In a screw lifter a steel plate rises and falls between two fixed plates. Two of these pieces, 45 mm to either side of its middle, hold it off the carriage that drives it.

- Distance from the plate's back to the carriage: 20.6 mm. The plate runs with only 0.3 mm to the fixed plate on either side.
- An M6 screw passes through the plate and each piece into the carriage.
- From the screw's axis, the moving plate ends 12 mm below and 124 mm above, and a cut-out in the carriage comes within 14 mm. At the top of the stroke a fixed plate comes to 14.5 mm above.
- Motion: 100 mm up and down at 150 mm/s.
- Load: if a screw jams at the plate's end, 99 mm from its middle, one piece takes 804 mm² x 0.6 MPa x (99 + 45) / 90 = 772 N.
- Dry. 300 a year.

What matters here is length. If one spacer were 0.19 mm too long or too short, the moving plate's end would be out by 0.19 x (99 + 45) / 90 = 0.3 mm and rub on a fixed plate. So it is a plain sleeve, turned from bar and faced to 20.6 ±0.05 mm. With one spacer at each limit, the plate's end is out by 0.05 x 99 / 45 = 0.11 mm. The two ends of a sleeve must also be parallel within 0.02 mm, as the plate stands 124 mm above its screws: across 22 mm of sleeve, that tips its top by 0.02 x 124 / 22 = 0.11 mm. Together that is 0.22 mm at a top corner, within the 0.3 mm.

Its ends should be as broad as the room allows, because the plate is held square by them. A jam's 772 N is taken by friction on them, which depends on the screw's pull and not on their breadth: an M6 screw of class 8.8 pulls with some 9 kN, and at a friction of 0.15 that holds 1350 N. A diameter of 22 mm keeps the whole end on metal, 1 mm inside the plate's lower edge and 3 mm from the carriage's cut-out. It also passes 3.5 mm below the fixed plate at the top of the stroke. With a 6.6 mm bore for the M6 screw, 346 mm² are left to bear.

The sleeve travels with the lift, so I use 6061 aluminium: 346 x 20.6 mm³ at 2.7 g/cm³ is 19 g. It is anodised.

CAD program (OpenSCAD, mm):

```openscad
// Short spacer.

$fn = 96;

STEP_T = 10;
STEP_GAP = 0.3;
STEP_PITCH = 2 * (STEP_T + STEP_GAP);
SPACER_D = 22;
CLEARANCE = 6.6;  // M6
eps = 0.01;

// A cylinder from z0 to z1 on the z axis.
module barrel(d, z0, z1) {
    translate([0, 0, z0])
        cylinder(d = d, h = z1 - z0);
}

length = STEP_PITCH;

difference() {
    barrel(SPACER_D, 0, length);
    barrel(CLEARANCE, -eps, length + eps);
}
```
